- The slow wheel of a 3:1 belt reduction on a linear axis.
- Datum: the belt's middle plane and the shaft's axis.
- Belt: 3GT, 25 mm wide, 128 teeth; it needs 1 mm of side play each way.
- Partner: 26 teeth, with flanges on both sides, 111.2 mm away.
- Shaft: 18 mm seat, 13.5 mm to each side of the datum; 6 x 6 key, 20 long.
- Room: a plate 15 mm behind and a cover 17.8 mm in front; the cover's top is 39.8 mm from the axis.
- Duty: belt pull up to 385 N, reversing, at up to 940 rpm. The wheel speeds up and brakes with every stroke.
- 400 a year, in a closed box.

Three times 26 gives 78 teeth, a pitch diameter of 74.5 mm. The belt's back then runs at a radius of 38.1 mm, 1.7 mm under the cover. Flanges would use up that gap, and the partner's already guide the belt, so this wheel has none. Its face is 27 mm wide: the belt and 1 mm on each side.

It is cut from 6061 pulley stock, whose teeth are already formed. The 18 mm bore is turned true to the tooth tips, and the keyway is broached. Aluminium keeps down the inertia that every stroke has to turn round.

The torque is 385 x 0.0372 = 14.3 N m, or 1.6 kN at the shaft's surface. The key's straight 14 mm bears about 2.5 mm deep in the hub: 45 MPa. Two M4 set screws, at 90° and 180° to the key, stop the wheel from creeping along the shaft. They go in through the teeth, before the belt is on.

The model, in CadQuery:

```python
"""Large pulley. It has no flanges: those of the motor pulley guide the belt."""

import math
import cadquery as cq

CLEAR = {3: 3.4, 4: 4.5, 5: 5.5, 6: 6.6}
LEAD_IN = 0.5
KEY = 6
KEY_HUB_DEPTH = 2.8
GT3 = dict(pitch=3, line=0.381, back=1.27, tooth=1.12, tooth_r=0.8, groove=1.14, groove_r=0.85, tip_r=0.25, flank=12)
LARGE_TEETH = 78
SHORT_BELT_WIDTH = 25
BELT_PLAY = 1
SHORT_HALF = SHORT_BELT_WIDTH / 2 + BELT_PLAY
SET_SCREW_ANGLES = (90, 180)
SET_SCREW_THREAD = 10
LARGE_BORE = 18


def pulley_radius(form, teeth):
    return teeth * form["pitch"] / math.tau - form["line"]


def keyed_hub(body, bore_d, radius, half):
    """A keyway on +x, and two set screws from the rim."""
    keyway = cq.Workplane("XY").box(bore_d / 2 + KEY_HUB_DEPTH, KEY, 2 * half, centered=(False, True, True))
    body = body.cut(keyway)

    # Each clearance hole ends in the drill's point.
    d = CLEAR[4]
    seat = bore_d / 2 + SET_SCREW_THREAD
    screw = (
        cq.Workplane("XY")
        .polyline([
            (bore_d / 4, 0),
            (bore_d / 4, 2),
            (seat - 0.3 * (d - 4), 2),
            (seat, d / 2),
            (radius, d / 2),
            (radius, 0),
        ])
        .close()
        .revolve(360, (0, 0, 0), (1, 0, 0))
    )
    for angle in SET_SCREW_ANGLES:
        body = body.cut(screw.rotate((0, 0, 0), (0, 0, 1), angle))
    return body


def short_belt_teeth(teeth):
    """The toothed part of a pulley for the short belt; a tooth stands on +x. Each groove has a round floor and flanks that open outward."""
    radius, floor, flank = pulley_radius(GT3, teeth), GT3["groove_r"], math.radians(GT3["flank"])
    centre = radius - GT3["groove"] + floor
    side = [
        (
            centre + out * math.cos(flank) - floor * math.sin(flank),
            out * math.sin(flank) + floor * math.cos(flank),
        )
        for out in (0, floor)
    ]
    groove = (
        cq.Workplane("XY", origin=(0, 0, -SHORT_HALF))
        .moveTo(*side[0])
        .lineTo(*side[1])
        .lineTo(side[1][0], -side[1][1])
        .lineTo(side[0][0], -side[0][1])
        .threePointArc((centre - floor, 0), side[0])
        .close()
        .extrude(2 * SHORT_HALF)
        .val()
    )
    grooves = (
        cq.Workplane("XY")
        .polarArray(0, 180 / teeth, 360, teeth)
        .eachpoint(lambda loc: groove.moved(loc))
    )
    return (
        cq.Workplane("XY")
        .circle(radius)
        .extrude(SHORT_HALF, both=True)
        .rotate((0, 0, 0), (0, 0, 1), 180 / teeth)
        .cut(grooves)
        .edges("|Z")
        .filter(lambda e: math.hypot(e.Center().x, e.Center().y) > radius - 0.01)
        .fillet(GT3["tip_r"])
    )


teeth = short_belt_teeth(LARGE_TEETH)
wheel = (
    teeth.faces(">Z")
    .workplane(origin=(0, 0, 0))
    .hole(LARGE_BORE)
    # The chamfer at the mouth of a seat.
    .edges("%CIRCLE")
    .filter(lambda e: abs(e.radius() - LARGE_BORE / 2) < 0.01)
    .chamfer(LEAD_IN)
)
result = keyed_hub(wheel, LARGE_BORE, pulley_radius(GT3, LARGE_TEETH), SHORT_HALF)
```
